- Four of these parts guide each sprung stripper plate of a progressive stamping die on four fixed pins.
- Plate: 35 mm thick, with a 32 mm through hole that widens to 37 mm over the 5 mm nearest the ram.
- Pin: 24.005 mm over its hard titanium nitride coating. As the press closes, it slides 9.5 mm through the plate toward the strip, then returns, up to 60 times a minute.
- Total play on the pin, once fitted: about 0.05 mm. Punches have 0.08 mm a side in the plate and must not guide it.
- Load: when the die hangs on edge, the plate's weight rests on the pins. Take 128 kg on two of the four: 128 x 9.81 / 2 = 630 N each.
- Neither end may stand out, as other plates close against both faces.
- Stamping oil is about; grease is renewed only with the plate off.
- 24 a year.

The pin is hard and coated, so the bush should be the softer partner and take the wear. I turn it from CuSn12 bronze and grind the outside.

It is pressed in, 32.035 mm in a 32 mm hole. I allow 0.03 mm for the bore closing, so it is made 24.085 mm and ends at 24.055 mm. That leaves 0.05 mm on the pin, or 0.025 mm a side, well inside the punches' 0.08 mm.

The closing stroke drags the bush toward the strip. A 36 x 5 mm head stops it there, flush in the widened hole. The bush is 35 mm long, level with both faces.

Two grooves, 3 mm wide and 26 mm in diameter, store grease. The land between them is 9 mm, shorter than the 9.5 mm stroke, so the pin carries grease right across it. The remaining 29 mm of bore sees 630 / (24 x 29) = 0.9 MPa.

CAD program (OpenSCAD, mm):

```openscad
// Guide bush.

$fn = 96;

STRIPPER_T = 35;
EDGE = 1;
GUIDE_D = 24;
BUSH_D = 32;
BUSH_HEAD = 36;
HEAD_T = 5;
BUSH_FIT = 0.035;
BUSH_BORE = GUIDE_D + 0.085;
GREASE_D = 26;
GREASE_W = 3;
GREASE_Z = [10, 22];
eps = 0.01;

// Half section: x is the radius, y the height
module bush_profile() {
    body_r = (BUSH_D + BUSH_FIT) / 2;

    difference() {
        polygon([
            [0, 0],
            [BUSH_HEAD / 2, 0],
            [BUSH_HEAD / 2, HEAD_T],
            [body_r, HEAD_T],
            [body_r, STRIPPER_T - EDGE],
            [body_r - EDGE, STRIPPER_T],
            [0, STRIPPER_T]
        ]);
        translate([-eps, -eps])
            square([BUSH_BORE / 2 + eps, STRIPPER_T + 2 * eps]);
        for (z = GREASE_Z)
            translate([0, z])
                square([GREASE_D / 2, GREASE_W]);
    }
}

rotate_extrude()
    bush_profile();
```
